Three shaft ends in an ankle trainer need the same retaining disc, which makes 600 a year. Two are 13 mm square ends with an M5 thread on the axis, which finish 0.4 mm below the face of the part they drive and must keep it from sliding off; on one of them the disc sits in a round recess 21 mm across and 3.5 mm deep and may not stand proud. The third is an M10 stud with the same M5 thread, where the disc stops a hand lever with a hub face 22 mm across from being unscrewed too far; hands and cloths pass over it.

The recess sets the upper limits, and the square the lower one. Across its corners the square's hole measures a little over 18 mm, so a 20 mm disc still covers it all round, overlaps the flats by 3.2 mm inside its broken edge and drops into the 21 mm recess with half a millimetre to spare on each side. On the lever's hub its face reaches 4.7 mm past the M10 thread all round.

The thickness is the full 3.5 mm of the recess. That takes the countersink for an M5 screw, about 2.9 mm deep, and leaves a short straight hole under it. The screw's head ends flush, so it catches no finger or cloth.

I turn it from 303 stainless bar in one chucking and part it off. This steel cuts freely and needs no plating. A 0.5 mm chamfer breaks the outer edge on the screw head's side. With the lever tight the outer edge underneath stands 1.5 mm off the hub, where a sharp one could catch a cloth or cut a finger. So I break it too, by 0.3 mm, before the disc is parted off; the 19.4 mm face that this leaves still covers the square's hole.

The part in build123d (millimetres):

```python
"""End cap."""

import math
from build123d import *

CLEAR = {3: 3.4, 4: 4.5, 5: 5.5, 6: 6.6, 8: 9}
SUNK_HEAD = 2.24  # ISO 10642 head across, in screw diameters
LEAD_IN = 0.5
CAP_D, CAP_T = 20, 3.5
EDGE_BREAK = 0.3  # underneath, cut before parting off


def sin(degrees):
    return math.sin(math.radians(degrees))


def tan(degrees):
    return math.tan(math.radians(degrees))


def filleted(corners, closed):
    """Lines and arcs through corners (x, y) or (x, y, radius)."""
    spots, runs = [Vector(c[0], c[1]) for c in corners], []
    for k, (corner, here) in enumerate(zip(corners, spots)):
        radius = corner[2] if len(corner) > 2 else 0
        if not radius:
            runs.append((here, None, here))
            continue
        back, on = (spots[k - 1] - here).normalized(), (spots[(k + 1) % len(spots)] - here).normalized()
        half = back.get_angle(on) / 2
        runs.append((here + back * (radius / tan(half)), here + (back + on).normalized() * (radius / sin(half) - radius), here + on * (radius / tan(half))))
    edges = []
    for k, (start, middle, end) in enumerate(runs):
        if middle is not None:
            edges.append(Edge.make_three_point_arc(start, middle, end))
        if (closed or k + 1 < len(runs)) and (runs[(k + 1) % len(runs)][0] - end).length > 1e-6:
            edges.append(Edge.make_line(end, runs[(k + 1) % len(runs)][0]))
    return Wire(edges)


def outline(corners):
    face = Face(filleted(corners, True))
    return face if face.normal_at().Z > 0 else -face


def spun(profile):
    """The half section (radius, z) of a round piece, ready to revolve about Z."""
    return Plane.XZ * outline(profile)


def countersunk(d, depth):
    """A clearance hole for an ISO 10642 screw."""
    top, r = SUNK_HEAD * d / 2, CLEAR[d] / 2
    return Solid.revolve(spun([(0, 0), (top, 0), (r, r - top), (r, -depth), (0, -depth)]), 360, Axis.Z)


HIGH = (Align.CENTER, Align.CENTER, Align.MAX)
d = CAP_D

with BuildPart() as cap:
    Cylinder(d / 2, CAP_T, align=HIGH)
    chamfer(cap.edges().group_by(Axis.Z)[-1], LEAD_IN)
    chamfer(cap.edges().group_by(Axis.Z)[0], EDGE_BREAK)
    add(countersunk(5, CAP_T), mode=Mode.SUBTRACT)

result = cap.part
```
